On each side of a reception robot's head, a round cover hides a loudspeaker, lets its sound out and carries it. The covers are the head's blue accents.

Measured from the centre of the seat's floor, outward positive:

- The seat is 73.6 across and about 1 mm deep, round a through hole of 63.6. The cover may stand up to 3 mm proud of the head.
- The speaker has a 40 mm square frame with holes on a 33 mm square, and a cone 34 across. Its front rim stands 1.2 ahead of its mounting face. Speaker and rear cup weigh under 60 g; 2.2 mm tapping screws from inside reach 4.1 mm into the cover.
- Sound openings: at least 180 mm² in all, each under 3 mm wide, and all open to the cone.
- Two palms lifting the robot press with 30 N each.

Both sides together need 2,000 a year.

Dozens of small holes cost nothing once they are pins in a mould, so this is injection moulded ABS, painted blue.

The disc is 73 across and 2.8 thick, with its rim rounded 1.8 for the palms. A ring 2.6 deep and 62.8 across centres it in the hole. Outside that ring, a flat land 5 mm wide takes the glue.

There are 47 holes of 2.4 mm, one in the middle and four rings of 6, 10, 12 and 18. Together they open 47 x 4.5 = 212 mm². Each widens to a dimple of 3.8 at the face.

The outer holes lie beyond the cone. Four bosses, 3.2 long, therefore hold the speaker off the disc and leave 2 mm over its rim, so one shallow room joins all the holes to the cone. The pilot holes in the bosses are 4.7 deep for the 4.1 of screw, and stop 1.3 short of the show face.

The model, in CadQuery:

```python
"""Ear disc."""

import math
import cadquery as cq

LEAD_IN = 0.4
SMALL_BOSS_D = 5
PILOT_22 = 1.75
EAR_D = 73
EAR_T = 2.8
EAR_EDGE = 1.8
EAR_SPIGOT_D, EAR_SPIGOT_L = 63, 2.6
DIMPLE_RINGS, DIMPLE_D = ((7.5, 6), (14, 10), (21, 12), (28, 18)), 3.8  # radius, count
DIMPLE_DEEP, SOUND_HOLE = 1.2, 2.4
SPEAKER_PITCH = 33
SPEAKER_BOSS_L = 3.2


def tan(degrees):
    return math.tan(math.radians(degrees))


def post(d, z0, z1, draft=0.75):
    """A round post or pin that is d across at its tip z0 and widens toward its root z1."""
    wide = d / 2 + abs(z1 - z0) * tan(draft)
    return cq.Solid.makeCone(d / 2, wide, abs(z1 - z0), cq.Vector(0, 0, z0), cq.Vector(0, 0, z1 - z0))


def turned(*points):
    return cq.Workplane("XZ").polyline(points).close().revolve(360, (0, 0), (0, 1)).val()


DIMPLES = [(0, 0), *((r * math.sin(2 * math.pi * k / n), r * math.cos(2 * math.pi * k / n)) for r, n in DIMPLE_RINGS for k in range(n))]


def make_ear_disc():
    speaker_posts = cq.Workplane("XY").rarray(SPEAKER_PITCH, SPEAKER_PITCH, 2, 2)
    boss = post(SMALL_BOSS_D, -SPEAKER_BOSS_L, 0)
    pilot = post(PILOT_22, 1.5, -SPEAKER_BOSS_L, 0.6)
    dimple = turned((0, 0), (SOUND_HOLE / 2, 0), (SOUND_HOLE / 2, EAR_T - DIMPLE_DEEP), (DIMPLE_D / 2, EAR_T), (0, EAR_T))

    return (
        cq.Workplane("XY")
        .circle(EAR_D / 2)
        .extrude(EAR_T)
        .faces(">Z")
        .edges()
        .fillet(EAR_EDGE)
        .union(cq.Workplane(obj=post(EAR_SPIGOT_D - 0.2, -EAR_SPIGOT_L, 0, 1)))
        .faces("<Z")
        .edges()
        .chamfer(LEAD_IN)
        .cut(cq.Workplane(obj=post(EAR_SPIGOT_D - 3.6, 0, -EAR_SPIGOT_L, 1)))  # one shallow room opens all the holes to the cone
        .union(speaker_posts.eachpoint(lambda loc: boss.moved(loc)))
        .cut(speaker_posts.eachpoint(lambda loc: pilot.moved(loc)))
        .cut(cq.Workplane("XY").pushPoints(DIMPLES).eachpoint(lambda loc: dimple.moved(loc)))
    )


result = make_ear_disc()
```
